This bracket joins a drone's upward-folding arm to its hub, 600 a year; measure from the arm's axis below the pivot, x outward, z up, in mm. It stands between plates at z −31 and 32.5 (M5 at x −38, y ±13, both ends), takes side webs at y ±18 (M4 at x −45.5, z −25 and 21), and holds an 8 mm pivot at z 20 whose 12 mm head slides through one side, and pressed 6 mm pins at (0, −20) and (3, 6). The arm's lug with washers is 15.5 wide, its flat back rests at x 10 below z −12, its cover sweeps 23 round the pivot down to z 4, and its wires and XT60 plug pass inward; lift pulls the lower pin with 1,190 N, and a leg bolted below by four M4 (x −55 and −67, y ±6) brings 56 N m at x −50.

Pins, heel and pivot must keep their places to each other, so the fork is milled from one block of 6061-T6, with the latch bores and the heel cut in one set-up.

Two 6 mm cheeks stand 16 mm apart round the lug. Each bears half the latch pull on its pin, 595 / (6 × 6) = 17 MPa. The pin bores are 5.98 mm for a press fit. One cheek is bored 12 mm for the sliding pivot head and the other 8 mm, and the 9 mm ear radius leaves 3 mm round the larger bore.

Behind the cheeks a post 36 mm wide and 22 mm thick takes the plate and web screws. A 16 mm slot, open at the top, passes the wires and plug. Between post and ear a round-bottomed throat reaches down to z −5.5, clear of the folding cover.

The tail is 10 mm thick for the leg. At the nearer pair of screw holes 27 mm of its width is left, which sees at most 57,800 / 450 = 128 MPa.

The model, in build123d:

```python
"""Fork."""

import math
from build123d import *

ARM_Z = 470
PIVOT_R = 248
PITCH = {2.5: 0.45, 3: 0.5, 4: 0.7, 5: 0.8, 6: 1}
CLEAR = {2.5: 2.9, 3: 3.4, 4: 4.5, 5: 5.5}
LEAD_IN = 0.3
PIN_GRIP = 0.02  # seats of m6 dowel pins are reamed so much under size
BELLY_Z = 436
DECK_Z = 504
PLATE_T = 1.5
SHELL_T = 1.5
FLOOR_Z = BELLY_Z + SHELL_T + PLATE_T
HUB_H = DECK_Z - PLATE_T - FLOOR_Z
PIVOT_D, PIVOT_Z, PIVOT_HEAD_D, EAR_R = 8, 20, 12, 9
FORK_HALF, CHEEK_HALF, FORK_GAP = 18, 14, 8
FORK_WALL, FORK_BACK, FORK_TAIL, FORK_TAIL_T = -28, -50, -74, 10  # the tail carries a leg: 56 N m where it meets the post
FORK_LOW, FORK_TOP = FLOOR_Z - ARM_Z, FLOOR_Z + HUB_H - ARM_Z
FORK_SILL, FORK_THREAD, THROAT_Z, HEEL_X, HEEL_TOP = FORK_LOW + FORK_TAIL_T, 12, 4, 10, -12
FORK_SCREWS = ((-38, 13), (-38, -13))
FORK_PIN_D = 6
CATCH_AT = (0, -20)
STOP_AT = (3, 6)
WEB_SCREW_X = -45.5
WEB_SCREW_ZS = (-25, 21)
WEB_THREAD = 11.5
SKID_X = 350
FOAM_D = 26
LEG_SPLAY = 21
LEG_DROP = FLOOR_Z - PLATE_T - FOAM_D / 2
LEG_X = SKID_X - LEG_DROP * math.tan(math.radians(LEG_SPLAY))
LEG_SCREWS = [(x, y) for x in (-6, 6) for y in (-6, 6)]
ON_FLOOR = (Align.CENTER, Align.CENTER, Align.MIN)
UP, DOWN = (0, 0, 1), (0, 0, -1)


def drilled_depth(d, thread):
    return thread + 2.5 * PITCH[d]


def block(xs, ys, zs, mode=Mode.ADD):
    with Locations((sum(xs) / 2, sum(ys) / 2, sum(zs) / 2)):
        Box(abs(xs[1] - xs[0]), abs(ys[1] - ys[0]), abs(zs[1] - zs[0]), mode=mode)


def boss(at, along, d, length, mode=Mode.ADD):
    with Locations(Plane(at, z_dir=along)):
        Cylinder(d / 2, length, align=ON_FLOOR, mode=mode)


def bore(at, along, d, depth):
    boss(at, along, d, depth, Mode.SUBTRACT)


def tapped(at, along, d, depth):
    bore(at, along, d, depth)
    bore(at, along, d - PITCH[d], drilled_depth(d, depth))


def lead_in(part, at, d, size=LEAD_IN):
    """Chamfers the mouth of a bore or the end of a spigot."""
    rims = part.edges().filter_by(GeomType.CIRCLE)
    chamfer([rim for rim in rims if abs(2 * rim.radius - d) < 0.01 and (rim.arc_center - Vector(at)).length < 0.01], size)


def nearest(sketch, point):
    return sketch.vertices().sort_by_distance((*point, 0))[0]


def fork_side():
    """The fork from the side: tail, post, the throat that the folded cover dips into, the pivot's ear, and the heel that the spread arm rests on."""
    with BuildSketch() as side:
        with BuildLine():
            Polyline((EAR_R, PIVOT_Z), (HEEL_X, HEEL_TOP), (HEEL_X, FORK_LOW), (FORK_TAIL, FORK_LOW), (FORK_TAIL, FORK_SILL), (FORK_BACK, FORK_SILL),
                     (FORK_BACK, FORK_TOP), (FORK_WALL, FORK_TOP), (FORK_WALL, THROAT_Z))
            TangentArc((FORK_WALL, THROAT_Z), (-EAR_R, THROAT_Z), tangent=(0, -1))
            Line((-EAR_R, THROAT_Z), (-EAR_R, PIVOT_Z))
            TangentArc((-EAR_R, PIVOT_Z), (EAR_R, PIVOT_Z), tangent=(0, 1))
        make_face()
        fillet(nearest(side, (HEEL_X, FORK_LOW)), 4)
    return side.sketch


with BuildPart() as fork:
    extrude(Plane.XZ * fork_side(), FORK_HALF, both=True)
    for ys in ((-FORK_HALF, -CHEEK_HALF), (-FORK_GAP, FORK_GAP), (CHEEK_HALF, FORK_HALF)):
        block((FORK_WALL, HEEL_X), ys, (FORK_LOW, FORK_TOP), Mode.SUBTRACT)
    block((FORK_BACK, FORK_WALL), (-FORK_GAP, FORK_GAP), (FORK_SILL, FORK_TOP), Mode.SUBTRACT)  # way for the wires
    bore((0, -CHEEK_HALF, PIVOT_Z), (0, 1, 0), PIVOT_HEAD_D, CHEEK_HALF)
    bore((0, CHEEK_HALF, PIVOT_Z), (0, -1, 0), PIVOT_D, CHEEK_HALF)
    lead_in(fork, (0, -CHEEK_HALF, PIVOT_Z), PIVOT_HEAD_D)
    for x, z in (CATCH_AT, STOP_AT):
        bore((x, -CHEEK_HALF, z), (0, 1, 0), FORK_PIN_D - PIN_GRIP, 2 * CHEEK_HALF)
    for x, y in FORK_SCREWS:
        tapped((x, y, FORK_LOW), UP, 5, FORK_THREAD)
        tapped((x, y, FORK_TOP), DOWN, 5, FORK_THREAD)
    for x, y in LEG_SCREWS:
        bore((LEG_X - PIVOT_R + x, y, FORK_LOW), UP, CLEAR[4], FORK_TAIL_T)
    for s in (1, -1):
        for z in WEB_SCREW_ZS:
            tapped((WEB_SCREW_X, s * FORK_HALF, z), (0, -s, 0), 4, WEB_THREAD)

result = fork.part
```
